When a satellite's paddle has opened, a sprung pin drops into its hinge lug and locks it. This part guides that pin, houses its spring and fixes both to the hinge. Eight a year.

Distances run along the pin, from the outer face of the hinge's ear:
- Ear: 8 mm aluminium; a hole of up to 10 mm may be made. The lug's face is 9.1 mm in.
- Pin: 420 stainless, 5.95 mm diameter, tip 13.5 mm in and back end 6 mm out when locked, with a travel of 5 mm outward and a positive end there.
- Spring: 4.45 mm outside, 13 mm long when locked, pressing on the pin's back.
- A 3 mm stem leads back from the pin to a knob, which rests on this part 21 mm out when locked.
- Load: half of an 85 N m shock, 23 mm from the hinge: 1,850 N across the pin.
- It must come out for adjustment, and work in vacuum.

Guide, stop, spring chamber and knob seat all lie on one axis, so one turned piece does it all. I chose 303 stainless: it cuts well, needs no plating and suits a thread that is taken out again. The pin is stainless too, though, and the two can seize on each other in vacuum. A bare bore would miss that need, so molybdenum disulphide is burnished into it before the pin goes in. The film is less than 0.005 mm thick, which leaves the pin at least 0.04 of its 0.05 mm play.

An M10 × 1 nose fills the 8 mm ear and stands 0.5 mm through it, so the pin is guided to within 0.6 mm of the lug. The locked pin fills 14.5 mm of the bore, where 1,850 N gives 21 MPa on average. But the lug pushes on the pin's last 4.4 mm, centred 2.8 mm beyond the nose, and tilts it: 21 × (1 + 6 × 10.05 / 14.5) makes about 110 MPa at the bore's mouth. 303 yields above 200 MPa, so it holds. Around the 6 mm bore, the undercut behind the thread still leaves 1.3 mm of wall.

The bore ends 11 mm out at a step to 4.8 mm. The pin's back meets that step after 5 mm, which is the required end, and the spring runs free in the narrower chamber. The chamber closes at 19 mm, giving the spring its 13 mm. A 3.3 mm hole lets the stem out.

The 14 mm head has two 3 mm holes in its side for a pin spanner.

The model, in build123d:

```python
"""Latch body."""

from build123d import *

EAR = 8
LATCH_D = 6  # the bore is burnished with molybdenum disulphide, so that the pin can't seize in vacuum
LATCH_TRAVEL = 5
LATCH_THREAD = 10
LATCH_BODY_D = 14
LATCH_HIGH = 21
LATCH_STEM = 3
LATCH_SEATS = (6, 19)
LATCH_CHAMBER = 4.8
DOWN = (Align.CENTER, Align.CENTER, Align.MAX)
UPRIGHT = Plane.YZ.location


def outline(points, plane=Plane.XY, rounds=()):
    """A closed sketch; rounds lists (corner number, radius)."""
    with BuildSketch() as sketch:
        Polygon(*points, align=None)
        for k, radius in rounds:
            fillet(sketch.vertices().sort_by_distance((*points[k], 0))[0], radius)
    return plane * sketch.sketch


def turned(*points):
    revolve(outline(points, Plane.XZ), Axis.Z)


def holes(places, d, depth):
    with Locations(*places):
        Cylinder(d / 2, depth, align=DOWN, mode=Mode.SUBTRACT)


def radial(r, z, count, start=0):
    return [Rot(0, 0, start + 360 * k / count) * Pos(r, 0, z) * UPRIGHT for k in range(count)]


LATCH_NOSE = -EAR - 0.5

r, bore, stem, stop = LATCH_THREAD / 2, LATCH_D / 2, LATCH_STEM / 2 + 0.15, LATCH_SEATS[0] + LATCH_TRAVEL
with BuildPart() as body:
    turned((bore, LATCH_NOSE), (r - 0.6, LATCH_NOSE), (r, LATCH_NOSE + 0.6), (r, -1.6), (r - 0.7, -1.6), (r - 0.7, 0), (LATCH_BODY_D / 2, 0), (LATCH_BODY_D / 2, LATCH_HIGH - 1),
           (LATCH_BODY_D / 2 - 1, LATCH_HIGH), (stem, LATCH_HIGH), (stem, LATCH_SEATS[1]), (LATCH_CHAMBER / 2, LATCH_SEATS[1]), (LATCH_CHAMBER / 2, stop), (bore, stop))
    holes(radial(LATCH_BODY_D / 2, 5, 2), 3, 2.5)  # for a pin spanner

result = body.part
```
